Background: the smaller leaf of a double door that closes a wet machine chamber. Datum: the pivot axis, the top of the lower pivot's washer, and the outer face.

- Pivots: 6 mm upright pins, 10 mm behind the outer face; the upper strap is 818.9 mm up.
- Neighbours: a fixed cover ends at x = -15, and the other leaf begins at x = 283.
- A 1.5 mm closing angle is welded on from x = 236 to the free edge, with its back 15.5 mm behind the outer face.
- Cam lock at (249, 715): 8 mm shaft, M3 screws 14 mm above and below.
- A magnet catch at (260, 801) must hold the leaf by its inner face.
- View at least 150 mm wide and 500 mm high, through a 3 mm pane held inside.
- An air opening above that, behind which a perforated steel field of 212 x 126 mm is welded.
- Yearly need: 40.

The magnet needs something to pull on, and angle and mesh are welded on, so the leaf is 1.5 mm DC01 steel. It is laser-cut, folded and powder-coated against the spray. Forty a year don't justify a press tool.

It measures 292 x 817.9 mm, which leaves 3 mm to each neighbour and 1 mm under the upper strap. Flanges 18 mm deep stiffen three edges, and those at top and bottom carry 6.3 mm pivot holes. The free edge's flange is 14 mm, so that the closing angle lies on it and makes a box.

The window is 167 x 562 mm with 50 mm corners. Four 4 mm holes above and below it take pressed-in studs for the pane, so none of its fixings stand out from the outer face. The air opening is 188 x 102 mm and gives the mesh 12 mm of lap all round. A 4.5 mm hole for one more screw lies above the lock.

The part in CadQuery (millimetres):

```python
"""Narrow door, seen from outside. Here x counts from the machine's middle and y from the floor: the brief's pivot axis is at x = -360, z = -10, and the top of its washer at y = 823.1. The outer face is z = 0."""

import cadquery as cq


def grid(xs, ys):
    return [(x, y) for x in xs for y in ys]


def both(half, middle=0):
    return (middle - half, middle + half)


CLEAR = {3: 3.4, 4: 4.5, 5: 5.5, 6: 6.6, 8: 9, 10: 11}
SKIN = 1.5
RELIEF = 2 * SKIN + 1
STUD_OUT = 11
DOOR_FOOT, DOOR_TOP, DOOR_DEPTH = 823.1, 1641, 18
NARROW_DOOR = (-372, -80)
NARROW_WINDOW = ((-238, 1203), (167, 562))
NARROW_VENT = ((-237, 1574), (188, 102))
WINDOW_R = 50
DOOR_LOCK = (-111, 1538)
DOOR_SCREW = (-111, 1601)
PIVOT_U = 360
PIVOT_IN = 10
NARROW_STILE = (-124, 15.5)


def shifted(points, by):
    return [(a + by[0], b + by[1]) for a, b in points]


def opening(where, radius):
    middle, size = where
    return cq.Workplane("XY", origin=(*middle, 0)).box(*size, 4 * SKIN).edges("|Z").fillet(radius)


def flange(side, edge, span, leg):
    """Folds a leg toward -z at that edge of a face that lies under z = 0, with a square relief at each end of the span."""
    way = 1 if side in ("left", "bottom") else -1
    start, length = span[0] + RELIEF, span[1] - span[0] - 2 * RELIEF
    if side in ("left", "right"):
        plane, length = cq.Workplane("XZ", origin=(0, start, 0)), -length
    else:
        plane = cq.Workplane("YZ", origin=(start, 0, 0))
    # bends have an inner radius of one thickness
    inside, bend = edge + way * SKIN, edge + way * 2 * SKIN
    return (
        plane.moveTo(edge + way * RELIEF, 0)
        .lineTo(bend, 0)
        .tangentArcPoint((edge, -2 * SKIN), relative=False)
        .lineTo(edge, -leg)
        .lineTo(inside, -leg)
        .lineTo(inside, -2 * SKIN)
        .tangentArcPoint((bend, -SKIN), relative=False)
        .lineTo(edge + way * RELIEF, -SKIN)
        .close()
        .extrude(length)
    )


def pan(u, v, left, right, bottom, top):
    """A face with flanges of those lengths."""
    face = (
        cq.Workplane("XY", origin=(sum(u) / 2, sum(v) / 2, 0))
        .rect(u[1] - u[0] - 2 * RELIEF, v[1] - v[0] - 2 * RELIEF)
        .extrude(-SKIN)
    )
    for side, edge, span, leg in (("left", u[0], v, left), ("right", u[1], v, right), ("bottom", v[0], u, bottom), ("top", v[1], u, top)):
        face = face.union(flange(side, edge, span, leg))
    return face


def pane_studs(size):
    return grid(both(size[0] / 2 - 25), both(size[1] / 2 + STUD_OUT))


LOCK_SCREWS = grid([0], both(14))

pivot = (
    cq.Workplane("XZ", origin=(-PIVOT_U, DOOR_TOP, -PIVOT_IN))
    .circle(6.3 / 2)
    .extrude(DOOR_TOP - DOOR_FOOT)
)

door = (
    pan(NARROW_DOOR, (DOOR_FOOT, DOOR_TOP), DOOR_DEPTH, NARROW_STILE[1] - SKIN, DOOR_DEPTH, DOOR_DEPTH)
    .cut(pivot)
    .cut(opening(NARROW_WINDOW, WINDOW_R))
    .cut(opening(NARROW_VENT, 8))
)

result = (
    door.copyWorkplane(cq.Workplane("XY"))
    .pushPoints(shifted(pane_studs(NARROW_WINDOW[1]), NARROW_WINDOW[0]))
    .hole(4)
    .pushPoints([DOOR_LOCK])
    .hole(9)
    .pushPoints(shifted(LOCK_SCREWS, DOOR_LOCK))
    .hole(CLEAR[3])
    .pushPoints([DOOR_SCREW])
    .hole(CLEAR[4])
)
```
